The front of a small tilting camera pod: it holds lens and lamps behind windows and closes the pod against water at 2 bar. The pod scrapes along sewer walls. Datum is the tilt axis, z along the view, y along the axis.

- The shell behind is a 38 mm ball with flats 23.4 apart, cut off at z 6. Its mouth is 26 x 17 with 5 mm corners and an O-ring round it. M1.6 threads at (±15.9, 0).
- The pod turns in a slot 24 wide and 21 deep from the axis.
- Lamp board: 23.6 x 14.6, front face at z 12.3. Six LEDs at radius 10: at 0 and 180 degrees, and 35 to each side of those.
- Camera behind it: lens 7 across, reaching z 15.2, view 120 degrees. M1.6 screws at (4.3, 4.8) and (-4.3, -4.8).
- Windows, of sapphire and glued in: 10 x 1.5 for the lens, 4 x 1 for each LED.
- 400 a year.

Scraping rules out anything soft or proud, so the bezel is stainless 304 and continues the shell's ball. The dome and the window's seat are turned on a stub, then flats, room and lamp seats are milled.

The face lies at z 17. The lens window lies in a 10.1 mm seat with a ledge 1.5 wide round the 7.1 mm lens hole. Water pressure pushes it onto that ledge. In a seat only as deep as the window is thick, a film of glue lifts it proud of the face, so the floor lies 0.1 deeper, at z 15.4, which leaves 0.2 between window and lens. Each lamp window lies deeper, at z 14.5, under a 60 degree cone that lets its light spread. At the face, about 1.5 mm of metal stays between cones and lens window. But the ball falls away outward: with the floors of the lamp seats at z 13.7, each lamp window's outer edge lies only 0.02 under it, with no steel to guard it, and a film of glue can lift it proud. So the floors lie at z 13.5, which puts that edge 0.18 under the ball, behind a lip 0.13 high. That leaves 1.2 of height for the LEDs.

A spigot 1.5 long fits the shell's mouth with 0.05 all round and centres the bezel. The room behind, 24 x 15, takes the lamp board against its roof. The camera's threads are blind, so they open no way for water. The two closing screws are countersunk. An M1.6 head can be 3 across and 1 high, with a rim of 0.3 above its cone. In a seat at z 7.5 its outer edge then stands 0.07 out of the ball, where it can catch, so the seats lie at z 7, which puts that edge 0.13 under the ball.

The model, in FreeCAD:

```python
"""Bezel."""

import math
import FreeCAD as App
import Part
from FreeCAD import Vector

PITCH = {1.6: 0.35, 2: 0.4, 2.5: 0.45, 3: 0.5, 4: 0.7, 5: 0.8, 6: 1, 8: 1.25, 10: 1.5}  # ISO 261 coarse
CLEAR = {1.6: 1.8, 2: 2.2, 2.5: 2.7, 3: 3.4, 4: 4.5, 5: 5.5, 6: 6.6}  # ISO 273
UP = Vector(0, 0, 1)
DOWN = Vector(0, 0, -1)
SUNK_HEAD = 3
SUNK_SEAT = 4


def sin(angle):
    return math.sin(math.radians(angle))


def cos(angle):
    return math.cos(math.radians(angle))


def tan(angle):
    return math.tan(math.radians(angle))


def polar(radius, angle):
    return (radius * cos(angle), radius * sin(angle))


def oblong(width, height, radius, bottom, top):
    box = Part.makeBox(width, height, top - bottom, Vector(-width / 2, -height / 2, bottom))
    upright = [e for e in box.Edges if e.BoundBox.ZLength > (top - bottom) / 2]
    return box.makeFillet(radius, upright)


def wider(size, more):
    """The width, height and corner radius of an oblong so much further out."""
    return (size[0] + 2 * more, size[1] + 2 * more, size[2] + more)


def Bore(d, depth, place):
    """A flat-bottomed hole, down from its place."""
    return Part.makeCylinder(d / 2, depth, place, DOWN)


def Tapped(d, depth, place, direction):
    """A blind thread, with three pitches of tap drill under it."""
    core = Part.makeCylinder((d - PITCH[d]) / 2, depth + 3 * PITCH[d], place, direction)
    return Part.makeCylinder(d / 2, depth, place, direction).fuse(core)


def Sunk(place):
    """The 90 degree seat of an M1.6 countersunk screw; its cone is 3 across at its place."""
    r, clear = SUNK_SEAT / 2, CLEAR[1.6] / 2
    return turned([(0, -5), (clear, -5), (clear, clear - SUNK_HEAD / 2), (r, r - SUNK_HEAD / 2), (r, 10), (0, 10)]).translated(place)


def turned(profile):
    """A turned piece, from half its section as (radius, z)."""
    points = [Vector(r, 0, z) for r, z in profile]
    face = Part.Face(Part.makePolygon(points + points[:1]))
    return face.revolve(Vector(0, 0, 0), UP, 360)


POD_D = 38
POD_WIDE = 23.4
POD_SEAM = 6
POD_FACE = 17
BEZEL_ROOM = (24, 15, 4)
POD_MOUTH = (26, 17, 5)
POD_SCREWS, BEZEL_SPIGOT, BEZEL_SEAT, BEZEL_ROOF = [(-15.9, 0), (15.9, 0)], 4.5, 7, 12.3  # the seats keep the highest M1.6 head under the ball
LAMPS = [polar(10, side + k * 35) for side in (0, 180) for k in (-1, 0, 1)]
LAMP_D, LAMP_COVER, LAMP_COVER_Z, LAMP_MOUTH, WINDOW_D, WINDOW_T, LENS = 3, (4, 0, 1), 13.5, 60, 10, 1.5, 7
CAMERA_SCREWS, CAMERA_THREAD = [(4.3, 4.8), (-4.3, -4.8)], 2.9
LAMP_SEAT, LAMP_TOP = LAMP_COVER[0] + 0.1, LAMP_COVER_Z + LAMP_COVER[2]

slab = Part.makeBox(2 * POD_D, POD_WIDE, POD_FACE - POD_SEAM, Vector(-POD_D, -POD_WIDE / 2, POD_SEAM))
part = Part.makeSphere(POD_D / 2).common(slab)
part = part.fuse(oblong(*wider(POD_MOUTH, -0.05), BEZEL_SPIGOT, POD_SEAM)).removeSplitter()
part = part.cut(oblong(*BEZEL_ROOM, BEZEL_SPIGOT, BEZEL_ROOF))

face_centre = Vector(0, 0, POD_FACE)
part = part.cut(Bore(WINDOW_D + 0.1, WINDOW_T + 0.1, face_centre))  # deeper than the window, for the film of glue
part = part.cut(Bore(LENS + 0.1, POD_FACE, face_centre))

for x, y in LAMPS:
    place = Vector(x, y, LAMP_TOP)
    part = part.cut(Bore(LAMP_D, LAMP_TOP, place))
    part = part.cut(Bore(LAMP_SEAT, LAMP_COVER[2], place))
    part = part.cut(Part.makeCone(LAMP_SEAT / 2, LAMP_SEAT / 2 + 3 * tan(LAMP_MOUTH / 2), 3, place))

for x, y in POD_SCREWS:
    part = part.cut(Sunk(Vector(x, y, BEZEL_SEAT)))

for x, y in CAMERA_SCREWS:
    part = part.cut(Tapped(1.6, CAMERA_THREAD, Vector(x, y, BEZEL_ROOF), UP))

result = part.removeSplitter()
Part.show(result)
```
